Inside our three-jaw chuck a scroll turns round a central hub. We need the part that closes the chuck's back and keeps the scroll in place. Sizes are in mm from the hub's rear end; angles are seen from the front.

- **Body:** hub 87.8 across with a 63 bore, through which 55 bar passes. Three M5 threads on a 76 circle at 90°, 210° and 330°. The surrounding bore is 165.
- **Scroll:** its flat back, 88 to 114 across, lies 22 in front. It needs about 0.2 of float.
- **Pinions:** three, at 30°, 150° and 270°, with their axes 10 in front. Their necks are 13 across out to 57 radius. From there to 81 radius their teeth reach up to 15.9 from the axis.
- **Spindle:** its flat nose comes to 10.5 behind.

Gear forces push the scroll away from this part, so its load is light. Grease is inside, coolant and fine chips outside. 600 a year.

A disc closes the back and a skirt on it reaches forward to the scroll. The skirt is 21.8 mm long, which leaves the scroll its 0.2 mm of float. It fits round the hub with 0.3 mm to spare and is 106 mm across, so it stays 4 mm inside the pinions' teeth. Three slots, 15 mm wide, let the 13 mm necks through.

The disc is 164.6 mm across, with 0.2 mm all round to keep chips out. Its outer part is only 3.5 mm thick, because the pinions' teeth come within 0.6 mm of it. Over the hub it is 10 mm thick, enough to sink the M5 heads 5.5 mm deep and keep them off the spindle's nose.

It is sand cast in iron, then turned and milled. Cut from a solid disc, more than three quarters of the metal would become chips. The load is light, and iron runs well against the greased scroll.

The model, in CadQuery:

```python
"""Chuck cover. z = 0 seats on the hub; the skirt keeps the scroll down and is slotted for the pinions."""

import cadquery as cq

BORE = 63
SLIP = 0.2
CAP_SCREW = {3: (3.4, 6, 3), 5: (5.5, 10, 5.5), 8: (9, 14, 8.5), 10: (11, 17.5, 10.5)}  # hole, counterbore, its depth
CHUCK_T = 75
JAW_ANGLES = (90, 210, 330)
PINION_ANGLES = (270, 30, 150)
REGISTER_D = 165
REGISTER_H = 5
FLOOR = 22
HUB_D = 88
HUB_END = 60
COVER_PCD = 76
COVER_T = 3.5
SKIRT_D = 106
SKIRT_SLOT = 15
SCROLL_FLOAT = 0.2
SCROLL_HUB = 16

COVER_H, SKIRT_H = CHUCK_T - REGISTER_H - HUB_END, HUB_END - FLOOR - SCROLL_HUB - SCROLL_FLOAT
COVER = [
    (BORE / 2, -COVER_H), (REGISTER_D / 2 - SLIP, -COVER_H), (REGISTER_D / 2 - SLIP, COVER_T - COVER_H), (SKIRT_D / 2, COVER_T - COVER_H),
    (SKIRT_D / 2, SKIRT_H), (HUB_D / 2 + SLIP, SKIRT_H), (HUB_D / 2 + SLIP, 0), (BORE / 2 + 0.5, 0), (BORE / 2, -0.5),
]

cover = cq.Workplane("XZ").polyline(COVER).close().revolve(360, (0, 0), (0, 1))

# pinion slots through the skirt
slots = (
    cq.Workplane("XY")
    .polarArray(HUB_D / 2 - 1 + SKIRT_D / 4, PINION_ANGLES[0], 360, 3)
    .rect(SKIRT_D / 2, SKIRT_SLOT)
    .extrude(SKIRT_H)
)
cover = cover.cut(slots)

# cap screws, sunk from the outer face
hole, bore, depth = CAP_SCREW[5]
outer_face = cq.Plane(origin=(0, 0, -COVER_H), xDir=(1, 0, 0), normal=(0, 0, -1))
cover = (
    cover.copyWorkplane(cq.Workplane(outer_face))
    .polarArray(COVER_PCD / 2, -JAW_ANGLES[0], 360, 3)
    .cboreHole(hole, bore, depth)
)

result = cover
```
